Design the small gear that drives the output wheel of a steering servo. It shares a fixed pin with other gears and is turned by a larger wheel mounted on it.

Datum: its lower end, z up.

- Pin: hardened, 2.0 mm, standing still.
- Output wheel: 32 teeth, module 0.5, 20°, shift -0.5, 10.75 mm away, from z = -0.05 to 3.7.
- Larger wheel: 14.5 mm across and 2.5 mm thick, from z = 4.05 to 6.55, to be fixed to this gear so that it can't slip.
- Another gear turns below z = 0; a bush stands at z = 6.8.
- Torque at stall: 0.36 N m, in both directions, with knocks from the road wheels.
- Speed: about 150 rpm, greased.
- The bore is too small for our grinders.
- Quantity: 100,000 a year.

The centre distance leaves 43 - 32 = 11 teeth. So few would be undercut at standard height, so they take a shift of +0.5, which also matches the wheel. The tips come to 7.0 mm and the roots to 4.75 mm, with 1.35 mm of steel left round the bore.

To carry 0.36 N m into the larger wheel I don't rely on friction. Over the top 2.5 mm the teeth are turned down to 6.0 mm, and the wheel gets a hole of the same toothed shape. The full teeth below form a shoulder that sets its height.

It is turned from 16MnCr5 bar, reamed, hobbed in one pass along its 6.55 mm length, and case-hardened for the knocks. The bore can't be ground afterwards, so it is reamed to 2.04 mm, which leaves room for it to close slightly in hardening and pressing. Both mouths are countersunk 0.2 mm.

The model, in FreeCAD:

```python
"""Third pinion."""

import math
import FreeCAD as App
import Part
from FreeCAD import Vector


class Gear:
    def __init__(self, module, teeth, shift, backlash, low, top, angle=20, addendum=1):
        self.module = module
        self.teeth = teeth
        self.shift = shift
        self.backlash = backlash
        self.low = low
        self.top = top
        self.angle = angle
        self.addendum = addendum


WHEEL_1 = Gear(0.3, 47, -0.45, 0.04, 26.0, 27.0)
PINION_1 = Gear(0.3, 11, 0.5, 0.01, WHEEL_1.low, 29.2)
PINION_2 = Gear(0.4, 10, 0.4, 0.01, 30.2, 35.75)
WHEEL_3 = Gear(0.4, 35, -0.4, 0.02, 33.25, PINION_2.top)
PINION_3 = Gear(0.5, 11, 0.5, 0.01, PINION_1.top, WHEEL_3.top)
PIN_D = 2.0
PIN_BORE = PIN_D + 0.04  # the gears run on the pins; the bore closes a little when it is hardened and its wheel is pressed on
PINION_CHAMFER = 0.12
PINION_LEAD_IN = 0.2


def polar(r, degrees):
    return Vector(r * math.cos(math.radians(degrees)), r * math.sin(math.radians(degrees)), 0)


def section(*points):
    """Half the section of a round piece, as (radius, z)."""
    # drawn on -X, so that the seam falls in a tooth gap
    corners = [Vector(-r, 0, z) for r, z in points]
    return Part.Face(Part.makePolygon(corners + corners[:1]))


def pitch_r(gear):
    return gear.module * gear.teeth / 2


def tip_r(gear):
    return pitch_r(gear) + gear.module * (gear.addendum + gear.shift)


def root_r(gear):
    return pitch_r(gear) + gear.module * (gear.shift - 1.25)


def half_tooth(gear, r):
    """Half the angle that a tooth takes at radius r."""
    pressure = math.radians(gear.angle)
    thick = gear.module * (math.pi / 2 + 2 * gear.shift * math.tan(pressure)) - gear.backlash
    here = math.acos(min(pitch_r(gear) * math.cos(pressure) / r, 1))
    return math.degrees(thick / (2 * pitch_r(gear)) + math.tan(pressure) - pressure - math.tan(here) + here)


def tooth_gaps(gear):
    """The gaps between the teeth; the first tooth lies on +X."""
    pitch, root, tip = 360 / gear.teeth, root_r(gear), tip_r(gear)
    foot = pitch_r(gear) * math.cos(math.radians(gear.angle))
    radii = (foot, (foot + tip) / 2, tip)
    near = [polar(r, half_tooth(gear, r)) for r in radii]
    far = [polar(r, pitch - half_tooth(gear, r)) for r in radii]
    floor = [polar(root, half_tooth(gear, foot)), polar(root, pitch - half_tooth(gear, foot))]
    edges = [Part.Arc(*near).toShape()]
    edges += Part.makePolygon([near[2], polar(tip + gear.module, pitch / 2), far[2]]).Edges
    edges += [Part.Arc(far[2], far[1], far[0]).toShape()]
    edges += Part.makePolygon([far[0], floor[1], floor[0], near[0]]).Edges
    gap = Part.Face(Part.Wire(edges))
    return [gap.rotated(Vector(0, 0, 0), Vector(0, 0, 1), k * pitch) for k in range(gear.teeth)]


def stub_d(pinion):
    """A pinion's teeth are turned down to this where its wheel is pressed on."""
    return round(2 * pitch_r(pinion) + pinion.module, 1)


gear = PINION_3
bore = PIN_BORE
lead_in = PINION_LEAD_IN
length = gear.top - gear.low
step = WHEEL_3.low - gear.low
tip = tip_r(gear)
stub = stub_d(gear) / 2
r = bore / 2

blank = section(
    (r + lead_in, 0),
    (tip - PINION_CHAMFER, 0),
    (tip, PINION_CHAMFER),
    (tip, step),
    (stub, step),
    (stub, length - PINION_CHAMFER),
    (stub - PINION_CHAMFER, length),
    (r + lead_in, length),
    (r, length - lead_in),
    (r, lead_in),
).revolve(Vector(0, 0, 0), Vector(0, 0, 1), 360)

result = blank.cut([gap.extrude(Vector(0, 0, length)) for gap in tooth_gaps(gear)])
Part.show(result)
```
